- Sits on the output axle of a small finger drive, between two ball bearings, and carries the ring magnet by which the drive reads its angle. 3,200 a year.
- Datum: the lower bearing's inner ring, 7.2 mm outside. The upper bearing's inner ring, 8.2 mm outside, starts at 9.8 mm.
- Axle between them: 5.96 mm, but from 9.5 mm up 6.005 mm, as the upper bearing's seat starts there.
- A screw in the axle's end clamps both inner rings against this part with up to 2 kN. Of the bearings, it must touch only the inner rings.
- Magnet: 10 mm outside, 7 mm bore, 4 mm long, slid on from below and bonded. Its upper face belongs at 6.9 mm, since the sensor beside it is fixed.
- The bore round it all is 11.6 mm.
- It must not disturb the magnet's field.

One small turned part does two jobs: its length keeps the inner rings apart, and a shoulder sets the magnet's height without a gauge.

The length is 9.8 mm. The lower 6.9 mm is 6.96 mm across for the magnet's bore. Above it a collar of 8 mm stops the magnet and still bears only on the upper inner ring. The bore is reamed to 6.02 mm and slides on the axle.

Between axle and magnet only 0.47 mm of wall is left, and a 0.1 mm chamfer takes some of that at the end. There 2 kN on 7.4 mm² makes 270 MPa, about where 6061 yields. 7075 has ample reserve, and like any aluminium it leaves the magnet's field alone; steel would draw it in.

It is turned and reamed from bar, parted off and faced to length, as the length decides how the bearings are clamped.

CAD program (FreeCAD, mm):

```python
"""Magnet sleeve. Its lower end, on the lower bearing's inner ring (the brief's datum), is z = -8.1; z points to the upper bearing."""

import FreeCAD as App
import Part
from FreeCAD import Vector

SLIP = 0.04  # play of a shaft that slides into its seat
CASE_BOTTOM = -12.1
GEAR_FLOOR = 5.2
AXLE_BEARING = (6, 13, 3.5)
IDLER_BEARING = (5, 13, 4)
MAGNET_BORE = 7
MAGNET_TOP = -1.2
MAGNET_COLLAR_D = 8
SLEEVE_BORE = AXLE_BEARING[0] + 0.02
CHAMFER = 0.1


def half_section(corners):
    points = [Vector(r, 0, z) for r, z in corners]
    return Part.Face(Part.makePolygon(points + points[:1]))


UPPER_RING_Z, LOWER_RING_Z = GEAR_FLOOR - AXLE_BEARING[2], CASE_BOTTOM + IDLER_BEARING[2]


def magnet_sleeve_section():
    """It keeps the bearings' inner rings apart, and its collar sets the magnet's height."""
    bore, seat, collar = SLEEVE_BORE / 2, (MAGNET_BORE - SLIP) / 2, MAGNET_COLLAR_D / 2
    return [
        (bore, LOWER_RING_Z),
        (seat - CHAMFER, LOWER_RING_Z),
        (seat, LOWER_RING_Z + CHAMFER),
        (seat, MAGNET_TOP),
        (collar, MAGNET_TOP),
        (collar, UPPER_RING_Z),
        (bore, UPPER_RING_Z),
    ]


sleeve = half_section(magnet_sleeve_section()).revolve(Vector(0, 0, 0), Vector(0, 0, 1), 360)

result = sleeve
Part.show(result)
```
